A box protects the motors behind a robot's elbow from scale and spray. You have its fixed half, the floor and left wall; a cover closes top, right and back, and must lift off without touching a cable.

Distances in mm from the mounting plate's lower left rear edge: back (b), right (r), up (u). The plate is 12 thick, its corners rounded to a radius of 2, with M4 threads in its left edge 6 ahead of the datum, at u 34 and 139.

Cover, inside faces: b 244.5, r 200, u 171. The lower left corner of its back is cut off, 24 along each edge. Its M4 screws:
- top, r 9, and right side, u 9: b 88 and 218
- back: (r 102, u 9), (r 9, u 109)

Openings:
- floor: 30 mm at b 54, r 22; 18 mm at b 226, r 20; M4 earth at b 90, r 16
- wall: 18 mm at b 183, u 124; regulator (230 g), M4 at b 200 and 228, u 71

300 a year.

Floor and left wall are one sheet of 1.5 mm DC01, bent to an L. All lines leave through these two walls, so the cover carries none.

The four free edges away from the plate get 18 mm lips. They stiffen the sheet and give the cover something to lie on. Six self-clinching M4 nuts sit in them, since 1.5 mm of steel is too thin for a thread. The two rear lips meet in a mitre with a 0.42 mm gap. Its lower 13 mm lie open where the cover's corner is cut off, and the bends leave a 3 mm notch at each of the tray's three rear corners. Laps, mitre and notches are therefore sealed with liquid gasket, or spray gets in.

At the front, floor and wall run 11.5 mm over the plate's edges, where two screws hold the tray. The lips stop just behind the plate.

Laser cutting and five bends need no tool of their own at 300 a year. The sheet is too large to tumble, so its cut edges are brushed before powder coating. The earth screw's seat is masked.

CAD program (FreeCAD, mm):

```python
"""Box tray: the floor and left wall of the box. The hood is its cover.

x points forward, y left and z up. The brief's datum lies at (-22, 142, 81), so b = -22 - x, r = 142 - y and u = z - 81.
"""

import math
import FreeCAD as App
import Part
from FreeCAD import Vector

CLEAR = {3: 3.4, 4: 4.5, 5: 5.5, 6: 6.6, 8: 9, 10: 11, 12: 13.5, 16: 18}
BREAK = 0.3  # by which the edges of the tray's front rim are broken
CASE_BACK = -10
MOTOR_PLATE_X = CASE_BACK - 12
PLATE_LOW = (-58, 81)
PLATE_HIGH = (142, 252)
HOOD_X = MOTOR_PLATE_X + 6
# Each set of holes: the axis they run along, the level at which they are entered, and their places
TRAY_TAPS = ("Y", PLATE_HIGH[0], [(HOOD_X, 115), (HOOD_X, 220)])
SHEET, BEND_R, HOOD_BACK, TRAY_LIP = 1.5, 1.5, -268, 18
FOLD = SHEET + BEND_R
SEAM = 0.1
BOX_RIGHT, BOX_LEFT, HOOD_LOW, BOX_TOP = PLATE_LOW[0], PLATE_HIGH[0] + SHEET, PLATE_LOW[1] - SHEET, PLATE_HIGH[1]  # the tray's outer faces
TRAY_BACK, LIP_FRONT, HOOD_FRONT, MITRE_GAP = HOOD_BACK + SHEET, MOTOR_PLATE_X - SEAM, CASE_BACK - 0.5, 0.3
NUT_IN, NUT_HOLE, NUT_X = 10.5, 5.4, (-110, -240)  # self-clinching nuts in the tray's lips
TOP_NUTS = ("Z", BOX_TOP, [(x, BOX_LEFT - NUT_IN) for x in NUT_X])
FAR_NUTS = ("Y", BOX_RIGHT, [(x, HOOD_LOW + NUT_IN) for x in NUT_X])
BACK_NUTS = ("X", TRAY_BACK, [(40, HOOD_LOW + NUT_IN), (BOX_LEFT - NUT_IN, 190)])
TRAY_NUTS = [TOP_NUTS, FAR_NUTS, BACK_NUTS]
REGULATOR_AT = (-236, 122)  # x, z
REGULATOR_HOLES = [(REGULATOR_AT[0] + dx, REGULATOR_AT[1] + 30) for dx in (-14, 14)]
AIR_HOLE, AIR_HOLE_D = (-248, 122), 18  # x, y in the floor
LEAD_HOLE, LEAD_HOLE_D = (-76, 120), 30  # x, y in the floor; wide enough for the plugs of the leads
SIDE_HOLE = (-205, 205)
SIDE_HOLE_D = 18
BOX_EARTH = (-112, 126)  # x, y in the floor; its seat is masked from the powder


def point(axis, level, u, v):
    """The place (u, v) on the face that lies at that level along the axis."""
    return Vector(*{"X": (level, u, v), "Y": (u, level, v), "Z": (u, v, level)}[axis])


def rod(axis, d, start, end, at):
    """Makes cylinders along an axis."""
    return [Part.makeCylinder(d / 2, abs(end - start), point(axis, min(start, end), *p), point(axis, 1, 0, 0)) for p in at]


def angle_sheet(axis, start, end, corner, legs):
    """Makes sheet that is bent once along an axis: its outer corner, and how far its two legs reach from there."""
    def at(u, v):
        return point(axis, start, corner[0] + math.copysign(u, legs[0]), corner[1] + math.copysign(v, legs[1]))

    u, v = abs(legs[0]), abs(legs[1])
    outer = FOLD - FOLD * math.sqrt(0.5)  # the middles of the bend's two arcs
    inner = FOLD - BEND_R * math.sqrt(0.5)
    outline = [
        Part.LineSegment(at(u, 0), at(FOLD, 0)),
        Part.Arc(at(FOLD, 0), at(outer, outer), at(0, FOLD)),
        Part.LineSegment(at(0, FOLD), at(0, v)),
        Part.LineSegment(at(0, v), at(SHEET, v)),
        Part.LineSegment(at(SHEET, v), at(SHEET, FOLD)),
        Part.Arc(at(SHEET, FOLD), at(inner, inner), at(FOLD, SHEET)),
        Part.LineSegment(at(FOLD, SHEET), at(u, SHEET)),
        Part.LineSegment(at(u, SHEET), at(u, 0)),
    ]
    profile = Part.Face(Part.Wire([curve.toShape() for curve in outline]))
    return profile.extrude(point(axis, end - start, 0, 0))


def sheet_holes(d, *sets):
    """Makes the cutters for holes through the sheet that lies at the mouth of each set."""
    cutters = []
    for axis, top, at in sets:
        cutters += rod(axis, d, top - FOLD, top + FOLD, at)
    return cutters


back = TRAY_BACK + FOLD
tray = angle_sheet("X", back, HOOD_FRONT, (BOX_LEFT, HOOD_LOW), (BOX_RIGHT + FOLD - BOX_LEFT, BOX_TOP - FOLD - HOOD_LOW))
lips = [  # the four lips that the hood lies on
    angle_sheet("X", back, LIP_FRONT, (BOX_RIGHT, HOOD_LOW), (TRAY_LIP, TRAY_LIP)),
    angle_sheet("X", back, LIP_FRONT, (BOX_LEFT, BOX_TOP), (-TRAY_LIP, -TRAY_LIP)),
    angle_sheet("Y", BOX_RIGHT + FOLD, BOX_LEFT - FOLD, (TRAY_BACK, HOOD_LOW), (TRAY_LIP, TRAY_LIP)),
    angle_sheet("Z", HOOD_LOW + FOLD, BOX_TOP - FOLD, (TRAY_BACK, BOX_LEFT), (TRAY_LIP, -TRAY_LIP)),
]
tray = tray.multiFuse(lips).removeSplitter()

# mitre between the rear ones: each edge is set back by MITRE_GAP, square to its bend, which leaves 0.42 between them
gap = math.sqrt(2) * MITRE_GAP
mitre = Part.makeBox(SHEET + SEAM, 2 * TRAY_LIP, gap, Vector(TRAY_BACK, -TRAY_LIP, -gap / 2))
mitre.rotate(Vector(0, 0, 0), Vector(1, 0, 0), -45)
mitre.translate(Vector(0, BOX_LEFT - TRAY_LIP / 2, HOOD_LOW + TRAY_LIP / 2))
tray = tray.cut(mitre)

# Break both long edges of the front rim; the hood covers the others, but for those at the rear corners
rim = [e for e in tray.Edges if e.CenterOfMass.x > HOOD_FRONT - 0.01 and e.Length > 1.1 * SHEET]
tray = tray.makeChamfer(BREAK, rim)

cutters = sheet_holes(NUT_HOLE, *TRAY_NUTS)
cutters += sheet_holes(CLEAR[4], TRAY_TAPS, ("Y", PLATE_HIGH[0], REGULATOR_HOLES))
cutters += rod("Y", SIDE_HOLE_D, BOX_LEFT - FOLD, BOX_LEFT, [SIDE_HOLE])
for at, d in ((LEAD_HOLE, LEAD_HOLE_D), (AIR_HOLE, AIR_HOLE_D), (BOX_EARTH, CLEAR[4])):
    cutters += rod("Z", d, HOOD_LOW, HOOD_LOW + FOLD, [at])

result = tray.cut(cutters)
Part.show(result)
```
